This part joins guides, ball nut and load in a robot's linear axis. 300 a year; a second axis needs as many shorter ones of the same section.

Datum: its middle, on the centreline, at the guide blocks' tops; y runs toward the motor.

- Four blocks, 32 x 57 mm, at x ±23, y ±60; M3 threads 25 x 25 mm, 4 mm deep.
- Screw: 15 mm, 13 mm up. Nut at the motor end: 28 mm spigot, 6.5 mm long, four M4 on a 38 mm circle, 22.5 degrees from level.
- Load seat 35 mm up: M5 at x ±51, y −81, −33 and 39; 4 mm dowels at y 12.
- Fixed side walls, 86 mm apart outside, leave a slot from 11 to 19 mm up. Inside, 80 mm of width is free, up to 30.5 mm.
- End stops must strike this part, not the blocks.
- A 20 x 5 x 3 mm magnet faces down between the blocks, 6 mm below their tops.
- Loads: 1,074 N thrust; yaw of 470 N m.

The load sits outside the walls and the guides inside, so the section is a block with two wings. It is the same along its whole length and wanted in two lengths: an extrusion in 6063, with block seats, keel sides, post tops and nut face milled.

The wings are 6 mm high and pass the 8 mm slot with 1 mm above and below. Outside, posts 12.5 mm wide rise to the load seat. The body is 78 mm wide and 29.5 mm high, 1 mm under the lid.

The yaw puts 470 / 0.12 / 2 = 2 kN sideways on each block. I do not trust that to the friction of M3 screws. A keel, 13.96 mm wide, fits the 14 mm between the blocks and backs the screws up: if they slip, it bears on one block at each end. It also holds the magnet.

The blocks' ends lie 88.5 mm from the middle. A length of 182 mm reaches 2.5 mm past them, so the stops meet the carriage. The nut's bore has 0.3 mm of play, so the nut can centre itself on the screw before it is tightened.

The part in CadQuery (millimetres):

```python
"""Y carriage. z = 0 lies 23 mm below the guide blocks' tops; +y points to the motor."""

import math
import cadquery as cq

PITCH = {4: 0.7, 5: 0.8}
CLEARANCE = {3: 3.4}
COUNTERBORE = {3: 6}
POINT = 0.18  # length of a 140 degree drill's point, in diameters
REAM_STOCK, REAM_SHORT = 0.2, 1.5
LEAD_IN = 0.5
DOWEL_DEPTH = 6
DOWEL_PRESS = 3.98


def pair(size, middle=0):
    return [middle - size / 2, middle + size / 2]


def circle(d, angle):
    """Width and height of the rectangle that four holes on a bolt circle make."""
    return d * math.cos(math.radians(angle)), d * math.sin(math.radians(angle))


RAIL_W, BLOCK_W, GUIDE_HEIGHT = 15, 32, 16
BLOCK_ACROSS, BLOCK_ALONG = 25, 25
BLOCK_SPACING, CARRIAGE_L = 120, 182
POST_YS, DOWEL_Y = (-81, -33, 39), 12
FLOOR = 7
CHANNEL_W = 61
SCREW_Z = 36  # ball screw axis
RAIL_SPACING = CHANNEL_W - RAIL_W
FIT = 0.3  # play of the nut, which centres itself on the screw before it is tightened
KEEL_FIT = 0.04  # the keel takes the guide blocks' side load
CARRIAGE_W, CARRIAGE_TOP, KEEL_H, POST_SCREWS = 78, 52.5, 6, 102
WING_W, WING_Z, WING_T, POST_W, POST_Z = 114, 35, 6, 12.5, 58
CARRIAGE_Z, KEEL_W = FLOOR + GUIDE_HEIGHT, RAIL_SPACING - BLOCK_W - KEEL_FIT
MAGNET_W, MAGNET_L, MAGNET_H, MAGNET_PLAY = 5, 20, 3, 0.1  # long enough to hold a limit switch open until the carriage reaches its end stop
MAGNET_SEAT = (MAGNET_L + MAGNET_W + 2 * MAGNET_PLAY, MAGNET_W + MAGNET_PLAY)
SCREW_D, NUT_D, NUT_CIRCLE, NUT_ANGLE = 15, 28, 38, 22.5
NUT_SEAT = 7
SCREW_PLAY = 2


def bore(places, steps):
    """Stepped round tools: (diameter, depth) corners from the mouth inward, ending on the axis."""
    tool = (
        cq.Workplane("XZ")
        .polyline([(0, 0)] + [(d / 2, -depth) for d, depth in steps])
        .close()
        .revolve(360, (0, 0, 0), (0, 1, 0))
        .val()
    )
    return places.eachpoint(lambda loc: tool.moved(loc), True)


def blind(d, depth, drill_d, drill_depth):
    """The corners of a tapped or reamed hole and of the drill that goes first."""
    return [(d, 0), (d, depth), (drill_d, depth), (drill_d, drill_depth), (0, drill_depth + POINT * drill_d)]


def tapped(d, depth):
    return blind(d, depth, d - PITCH[d], depth + 3 * PITCH[d])


def reamed(d, depth):
    return blind(d, depth, round(d - REAM_STOCK, 1), depth + REAM_SHORT)


# Section: keel, body, wings and posts, with room for the screw
right = [
    (KEEL_W / 2, CARRIAGE_Z - KEEL_H),
    (KEEL_W / 2, CARRIAGE_Z),
    (CARRIAGE_W / 2, CARRIAGE_Z),
    (CARRIAGE_W / 2, WING_Z),
    (WING_W / 2, WING_Z),
    (WING_W / 2, POST_Z),
    (WING_W / 2 - POST_W, POST_Z),
    (WING_W / 2 - POST_W, WING_Z + WING_T),
    (CARRIAGE_W / 2, WING_Z + WING_T),
    (CARRIAGE_W / 2, CARRIAGE_TOP),
]
left = [(-x, z) for x, z in reversed(right)]
part = (
    cq.Workplane("XZ", origin=(0, CARRIAGE_L / 2, 0))
    .polyline(right + left)
    .close()
    .moveTo(0, SCREW_Z)
    .circle((SCREW_D + SCREW_PLAY) / 2)
    .extrude(CARRIAGE_L)
)

# Nut seat with a lead-in, and the nut's screws
motor_end = cq.Plane(origin=(0, CARRIAGE_L / 2, SCREW_Z), xDir=(1, 0, 0), normal=(0, 1, 0))
seat_d = NUT_D + FIT
part = part.cut(
    bore(
        cq.Workplane(motor_end).pushPoints([(0, 0)]),
        [(seat_d + 2 * LEAD_IN, 0), (seat_d, LEAD_IN), (seat_d, NUT_SEAT), (0, NUT_SEAT)],
    )
)
across, high = circle(NUT_CIRCLE, NUT_ANGLE)
part = part.cut(bore(cq.Workplane(motor_end).rarray(across, high, 2, 2), tapped(4, 11.5)))

# Magnet seat under the keel
part = part.cut(
    cq.Workplane("XY", origin=(0, 0, CARRIAGE_Z - KEEL_H))
    .slot2D(*MAGNET_SEAT, 90)
    .extrude(MAGNET_H)
)

# Guide block screws
block_holes = [
    (x, y)
    for block_x in pair(RAIL_SPACING)
    for block_y in pair(BLOCK_SPACING)
    for x in pair(BLOCK_ACROSS, block_x)
    for y in pair(BLOCK_ALONG, block_y)
]
part = (
    part.copyWorkplane(cq.Workplane("XY", origin=(0, 0, CARRIAGE_TOP)))
    .pushPoints(block_holes)
    .cboreHole(CLEARANCE[3], COUNTERBORE[3], 3)
)

# Screws and dowels in the posts
post_top = cq.Workplane("XY", origin=(0, 0, POST_Z))
posts = [(x, y) for x in pair(POST_SCREWS) for y in POST_YS]
dowels = [(x, DOWEL_Y) for x in pair(POST_SCREWS)]
part = part.cut(bore(post_top.pushPoints(posts), tapped(5, 12)))
part = part.cut(bore(post_top.pushPoints(dowels), reamed(DOWEL_PRESS, DOWEL_DEPTH)))

result = part
```
